A telescopic stand needs a guide at the top of its inner column.

- The column is a 100 mm square tube with 6 mm walls, ending 880 mm above the floor.
- The outer tube that slides over it is 110 mm square inside, with 5 mm inner corner radii. Its weld seam runs down the inside of a side wall, and the guide must clear it. It needs about 2 mm of play a side for tube tolerances and paint.
- On assembly, two pads inside the outer tube must pass the guide. They are 70 mm wide, centred on the left and right walls, and 104 mm apart.
- A gas spring, 22 mm in diameter, moves up and down on the column's axis and must stay upright.
- The beam above comes down to 889 mm.
- Side force: about 220 N, from a foot on the edge of a tread. The trailer's load does not pass here.
- It works greased, outdoors. 600 a year.

Only the corners need to guide, so the cap is a 106 mm square with the middle of each side cut back. That leaves 2 mm of play in the 110 mm tube.

The notches are 78 mm wide and pass the 70 mm pads with 4 mm at each end. They reach in to 47 mm from the axis. This leaves the outer 3 mm of the column's wall bare, as a ledge for the weld. All four sides are alike, so the cap can't be welded on the wrong way round.

A 28 mm centre hole keeps the 22 mm gas spring upright with 3 mm of play all round.

At 6 mm thick, the cap stays 3 mm below the beam. It is laser-cut from S355 and tumbled, because sharp edges would scrape the paint and grease off the outer tube. Then it is welded on and powder coated.

The model, in CadQuery:

```python
"""Post cap. The origin is on the column's axis at the cap's underside, 880 mm above the floor."""

import cadquery as cq

PLATE = 6
OUTER = 120
OUTER_T = 5
INNER = 100
INNER_T = 6
SLIDE_PLAY = 2
CAP_R, CAP_NOTCH, CAP_HOLE = 4, 78, 28  # the cap guides the outer post by its corners, and keeps the gas spring upright
SLIDE = OUTER - 2 * OUTER_T - 2 * SLIDE_PLAY  # the cap's width, with the play taken off both sides

result = (
    cq.Workplane("XY")
    .box(SLIDE, SLIDE, PLATE, centered=(True, True, False))
    .edges("|Z")
    .fillet(CAP_R)
    .faces(">Z")
    .workplane(origin=(0, 0, PLATE))
    .polarArray((INNER - INNER_T) / 2 + SLIDE / 2, 0, 360, 4)  # clear of the guide pads and the seam
    .rect(SLIDE, CAP_NOTCH)
    .cutThruAll()
    .faces(">Z")
    .workplane(origin=(0, 0, PLATE))
    .hole(CAP_HOLE)
)
```
